- Closes a slot in a robot's front shell, through which an infrared receiver looks for the charging dock. It must pass infrared, and hide the receiver from view.
- Slot: 36 × 8 mm with round ends, lying level. It is straight through the inner 1.2 mm of the wall and bevelled wider outside that.
- Wall: white ABS, 3 mm thick, curved to a radius of 197 mm along the slot.
- The window should stand out neither inside nor outside.
- Wiped with a damp cloth; no load but a fingertip.
- 1,500 a year.

Smoked acrylic looks black to the eye and lets infrared through, so one plain pane does both jobs. It is laser cut from sheet, which also leaves a clean edge.

The wall is curved and the pane is flat. Over 36 mm the wall falls back by 18² / (2 × 197) = 0.8 mm, so of its 3 mm only 2.2 mm is left for a flat pane that stays within both faces. Sheet of 2 mm fits.

The outline is the slot's own, less 0.15 mm a side: 35.7 × 7.7 mm. A gap of 0.05 mm a side would be too tight: the laser cut and the moulded slot each stray by about 0.1 mm in size, so a pane of 36.0 mm could meet a slot of 35.9 mm and wouldn't go in. The gap of 0.15 mm a side lets every pane in, still centres it closely, and leaves a thin line for the glue.

The model, in CadQuery:

```python
"""Slot window."""

import cadquery as cq

SLOT = (36, 8)
PANE = 2


def grown(size, by):
    return [v + 2 * by for v in size]


width, height = grown(SLOT, -0.15)
t = PANE

result = cq.Workplane("XY").slot2D(width, height).extrude(t)
```
